Two battery packs, each 54 wide, 200 long, 80 high and 1.9 kg, lie side by side on top of a drone's hub and are changed by hand, without tools, through a hatch at the nose. The tray locates them through flight and a 3 g landing, with help from one 20 mm strap that goes round both at 56 mm ahead of the hub's centre; a 2 mm foam pad lies under them and 1.5 mm foam tape keeps them off hard edges. It bolts to a flat plate by four M3 screws, 64 to each side and 84 ahead of and behind the centre. Under the tray the plate has an opening 176 wide and 140 long, centred on the hub; there the strap passes beneath the tray's floor. The canopy's inside arches over it at a radius of 224.5 about a crosswise axis 112.5 below the plate's top. Yearly need: 200.

The packs must go in from the front and stay put with only one strap, so the tray grips their far end by shape. I cut it from 1.5 mm 5052-H32, which bends well, and fold everything up from one blank.

The back rises 87 mm and turns forward into a hood that covers about 20 mm of the packs' tops, with 2 mm of play above them. At the front a 12 mm lip stands 8.5 mm above the packs' undersides. A pack slides under the hood, then drops behind the lip; the strap only has to keep the front down.

Length inside is 204 for a 200 pack, and width between the side fences 111 for 108. The foam tape fills the width and leaves 1 mm in length. The fences start 40 mm ahead of the centre, behind the strap. Rounded ears carry the four screws out beside the packs, and windows in floor and back save weight.

CAD program (build123d, mm):

```python
"""Battery tray."""

from build123d import *

CLEAR = {3: 3.4, 4: 4.5, 5: 5.5}  # clearance holes
PACK, PACK_Y = (54, 200, 80), -4
END_PLAY, SIDE_PLAY, HOOD_PLAY = 2, 1.5, 2
TRAY_T, TRAY_BEND, TRAY_LIP, TRAY_HOOD, TRAY_FENCE = 1.5, 1.5, 12, 24, (-40, 66)
TRAY_EAR, TRAY_POSTS, TRAY_WINDOW, HOOD_WINDOW, WINDOW_CORNER = 14, (64, 84), (34, 44), (84, 52), 6
PAD_T = 2
TRAY_FRONT, TRAY_BACK = [PACK_Y + s * (PACK[1] / 2 + END_PLAY + TRAY_T) for s in (-1, 1)]
TRAY_H = 2 * TRAY_T + PAD_T + PACK[2] + HOOD_PLAY


def four(x, y):
    return [(x, y), (-x, y), (-x, -y), (x, -y)]


def folded(plane, *corners):
    """The section of the tray's sheet, through its outer corners, anticlockwise."""
    with BuildSketch(plane) as section:
        with BuildLine():
            FilletPolyline(*corners, radius=TRAY_BEND + TRAY_T)
            offset(amount=TRAY_T, side=Side.LEFT)
        make_face()
    return section.sketch


TRAY_HALF = PACK[0] + SIDE_PLAY + TRAY_T
TRAY_WINDOWS = [(s * PACK[0] / 2, PACK_Y + k * (TRAY_WINDOW[1] + 16)) for s in (-1, 1) for k in (-1, 0, 1)]


def tray_ears():
    with BuildSketch() as ears:
        with Locations((0, TRAY_POSTS[1]), (0, -TRAY_POSTS[1])):
            SlotCenterToCenter(2 * TRAY_POSTS[0], TRAY_EAR)
    return ears.sketch


with BuildPart() as tray:
    extrude(folded(Plane.YZ, (TRAY_FRONT, TRAY_LIP), (TRAY_FRONT, 0), (TRAY_BACK, 0), (TRAY_BACK, TRAY_H), (TRAY_BACK - TRAY_HOOD, TRAY_H)), PACK[0], both=True)
    extrude(folded(Plane.XZ.offset(-TRAY_FENCE[0]), (-TRAY_HALF, TRAY_LIP), (-TRAY_HALF, 0), (TRAY_HALF, 0), (TRAY_HALF, TRAY_LIP)), TRAY_FENCE[1] - TRAY_FENCE[0], dir=(0, 1, 0))
    extrude(tray_ears(), TRAY_T, dir=(0, 0, 1))
    with BuildSketch():
        with Locations(*TRAY_WINDOWS):
            RectangleRounded(*TRAY_WINDOW, WINDOW_CORNER)
    extrude(amount=TRAY_T, mode=Mode.SUBTRACT)
    with BuildSketch(Plane.XZ.offset(-TRAY_BACK)):
        with Locations((0, TRAY_H / 2)):
            RectangleRounded(*HOOD_WINDOW, WINDOW_CORNER)
    extrude(amount=TRAY_T, mode=Mode.SUBTRACT)
    with Locations(*[(*p, TRAY_T) for p in four(*TRAY_POSTS)]):
        Hole(CLEAR[3] / 2)

result = tray.part
```
